One cover on a servo motor's flat side must shield the power connections from water jets and take every pull on two leads. With x from the motor's mounting face, y from the cover's middle line and heights from the flat, M2.5 threads lie at (55, -17) and (66, 14), and a soft seal 1.5 mm thick wants pressing to 1.1. The 6.5 mm power lead leaves forward at y = 0, height 6.7, in a soft sleeve of 4.5 mm radius, with a hexagonal ferrule, 8 across flats and 3 long, at x = 49.2; its plug at x = 73.5 rises to 11.1 and must be kept in. The encoder's 6 mm signal lead runs at y = -12.8, height 3.6, into a cap at x = 80.3, with a 7.2 mm ferrule, also 3 long, at 75.3; forward of x = 73.3 it climbs, to height 12 at x = 48. The cover must also back the lead's rubber grommet, which lies flush in the cap's face. Height may reach 18; 100,000 a year.

Both leads run along the flat where they are gripped, so everything that grips them can open downward. The cover is then one PBT-GF30 V0 moulding without slides, pressed over leads that already lie in place.

The hood is 34.6 x 16.6 mm and rises to 13 mm over the flat, with 1.6 mm walls; its roof stops the plug from backing out. The front notch, 4.2 mm in radius, squeezes the lead's sleeve by 0.3 mm. Behind it a rib has a slot 6.7 mm wide, which passes the lead but not its 8 mm ferrule.

Beside the hood a yoke encloses the signal lead's ferrule in a hexagonal pocket with 0.1 mm of play, so the lead can neither slide nor twist. The yoke ends 0.2 mm short of the cap and backs the grommet. Forward of the yoke the lead must climb as given, to pass over the 4.5 mm high ear at x = 55 and its screw.

Feet under the two screws stand on the flat and hold the rim at 1.1 mm. The ears widen by 4 mm a side toward the hood, because two screws alone would let it tilt on its soft seal.

The model, in build123d:

```python
"""Outlet cover."""

import math
from build123d import *

SIDE = 60  # across the flats of flange, frame and cap
HALF = SIDE / 2
FRAME_REAR = 79.5
CASE_SCREW_ASIDE = 15.5
OUTLET_Y = -1.5  # the power outlet's middle
OUTLET_SCREWS = ((55, CASE_SCREW_ASIDE), (66, -CASE_SCREW_ASIDE))
M25_CLEAR = 2.9
GASKET_GAP = 0.8
CAP_FRONT = FRAME_REAR + GASKET_GAP
HUMP_X = 33.6
HUMP_Y = 11.3
HUMP_R = 6.2
GROMMET_R = 4.5
SQUEEZE = 0.3
COVER_FRONT, COVER_REAR, COVER_W, COVER_H = 44, 78.6, 16.6, 13  # the power outlet, from the mounting face
COVER_WALL, COVER_R, COVER_EDGE_R, COVER_EAR_D, COVER_EAR_H, COVER_FOOT_D = 1.6, 3, 2, 6, 4.5, 4.6
COVER_EAR_FLARE = 4  # the ears widen by this on each side toward the hood, and keep it from twisting on its seal
SEAL_GAP = 1.1
SEAL_COLLAR = 1.5
POWER_H = 6.7
NOTCH_FLARE, LEAD_PLAY = 0.4, 0.1  # the cover's notches widen to their feet; its slots clear leads and ferrules
COLLAR_AT = COVER_FRONT + COVER_WALL + 0.2
STOP_AT = COLLAR_AT + SEAL_COLLAR + 0.2  # a slotted rib across the cover: the power lead's ferrule bears on it
SIGNAL_FERRULE_AF = 7.2
FERRULE_L = 3
YOKE_FRONT, SIGNAL_FERRULE_AT, YOKE_REAR = 73.3, 75.3, CAP_FRONT - 0.2  # a yoke on the cover shuts the encoder lead's ferrule in, and backs its grommet
MOULD_DRAFT = 1
POWER_D = 6.5
SIGNAL_D = 6
UP = (Align.CENTER, Align.CENTER, Align.MIN)


def tan(degrees):
    return math.tan(math.radians(degrees))


def on_flat(z, y):
    """A place on the frame's flat, as the outlet's pieces see it."""
    return z, OUTLET_Y - y


def arch(plane, foot, centre, r, aside=0.0, flare=0.0):
    """An arch that stands on x = foot of its plane, wider there by flare, and closes with radius r about x = centre."""
    with BuildSketch() as outline:
        with BuildLine():
            Polyline((centre, aside + r), (foot, aside + r + flare), (foot, aside - r - flare), (centre, aside - r))
            ThreePointArc((centre, aside - r), (centre + r, aside), (centre, aside + r))
        make_face()
    return plane * outline.sketch


def block(x, y, z, lean):
    """A box between the pairs x, y and z; it narrows from the first z to the second by lean degrees."""
    with BuildPart() as box:
        with BuildSketch(Plane.XY.offset(z[0])):
            with Locations((sum(x) / 2, sum(y) / 2)):
                Rectangle(x[1] - x[0], y[1] - y[0])
        extrude(amount=z[1] - z[0], taper=lean)
    return box.part


def across(x):
    return Plane(origin=(x, 0, 0), x_dir=(0, 0, 1), z_dir=(1, 0, 0))


def cover_plan(z, inset):
    with BuildSketch() as plan:
        with Locations(((COVER_FRONT + COVER_REAR) / 2, 0)):
            RectangleRounded(COVER_REAR - COVER_FRONT - 2 * inset, COVER_W - 2 * inset, max(COVER_R - inset, 0.5))
    return Plane.XY.offset(z) * plan.sketch


def cover_room():
    """What the cover's core forms: the room for the wires, the notch that squeezes the seal round the lead, and the slotted rib behind it."""
    roof = COVER_H - COVER_WALL
    with BuildPart() as room:
        loft([cover_plan(SEAL_GAP, COVER_WALL), cover_plan(roof, COVER_WALL + roof * tan(MOULD_DRAFT))], ruled=True)
        fillet(room.edges().group_by(Axis.Z)[-1], COVER_WALL / 2)
        add(block((STOP_AT, STOP_AT + COVER_WALL), (-COVER_W, COVER_W), (roof, SEAL_GAP), MOULD_DRAFT / 2), mode=Mode.SUBTRACT)
        extrude(arch(across(COVER_FRONT - 2), SEAL_GAP, POWER_H, GROMMET_R - SQUEEZE, flare=NOTCH_FLARE), amount=COVER_WALL + 3, dir=(1, 0, 0))
        extrude(arch(across(STOP_AT - 0.5), SEAL_GAP, POWER_H, POWER_D / 2 + LEAD_PLAY, flare=NOTCH_FLARE / 2), amount=COVER_WALL + 1, dir=(1, 0, 0))
    return room.part


def yoke_room():
    """Under the cover's yoke: the encoder lead's slot, and the pocket that keeps its ferrule from sliding and turning."""
    high, aside, flat = HUMP_X - HALF, HUMP_Y - OUTLET_Y, SIGNAL_FERRULE_AF / 2 + LEAD_PLAY
    corner = flat / math.cos(math.radians(30))
    with BuildPart() as room:
        with BuildSketch(across(YOKE_FRONT)):
            Polygon(*[(z, aside + side * y) for side in (1, -1) for z, y in ((SEAL_GAP, corner + 0.1), (high, corner), (high + flat, corner / 2))[::side]], align=None)
        extrude(amount=YOKE_REAR - YOKE_FRONT, dir=(1, 0, 0))
        add(block((SIGNAL_FERRULE_AT - 1.5 * LEAD_PLAY, SIGNAL_FERRULE_AT + FERRULE_L + 1.5 * LEAD_PLAY), (-SIDE, 0), (0, COVER_H), MOULD_DRAFT / 2), mode=Mode.INTERSECT)
        extrude(arch(across(YOKE_FRONT - 1), SEAL_GAP, high, SIGNAL_D / 2 + LEAD_PLAY, aside, NOTCH_FLARE / 2), amount=YOKE_REAR - YOKE_FRONT + 2, dir=(1, 0, 0))
    return room.part


screws = [on_flat(*p) for p in OUTLET_SCREWS]
with BuildPart() as cover:
    extrude(arch(across(YOKE_FRONT), SEAL_GAP, HUMP_X - HALF, HUMP_R - 0.1, HUMP_Y - OUTLET_Y, 0.1), amount=YOKE_REAR - YOKE_FRONT, dir=(1, 0, 0))
    add(block((YOKE_FRONT, YOKE_REAR), (-SIDE, 0), (SEAL_GAP, COVER_H), MOULD_DRAFT), mode=Mode.INTERSECT)
    with BuildPart() as hood:
        loft([cover_plan(SEAL_GAP, 0), cover_plan(COVER_H, COVER_H * tan(MOULD_DRAFT))], ruled=True)
        fillet(hood.edges().group_by(Axis.Z)[-1], COVER_EDGE_R)
    for x, y in screws:
        with BuildSketch(Plane(origin=(x, 0, SEAL_GAP), x_dir=(0, y, 0), z_dir=(0, 0, 1))):
            add(arch(Plane.XY, (COVER_W - COVER_WALL) / 2, abs(y), COVER_EAR_D / 2, flare=COVER_EAR_FLARE))
        extrude(amount=COVER_EAR_H - SEAL_GAP, taper=MOULD_DRAFT)
    add(cover_room(), mode=Mode.SUBTRACT)
    add(yoke_room(), mode=Mode.SUBTRACT)
    with Locations(*screws):
        Cylinder(COVER_FOOT_D / 2, SEAL_GAP, align=UP)  # the feet limit the seal's squeeze
        Hole(M25_CLEAR / 2)

result = cover.part
```
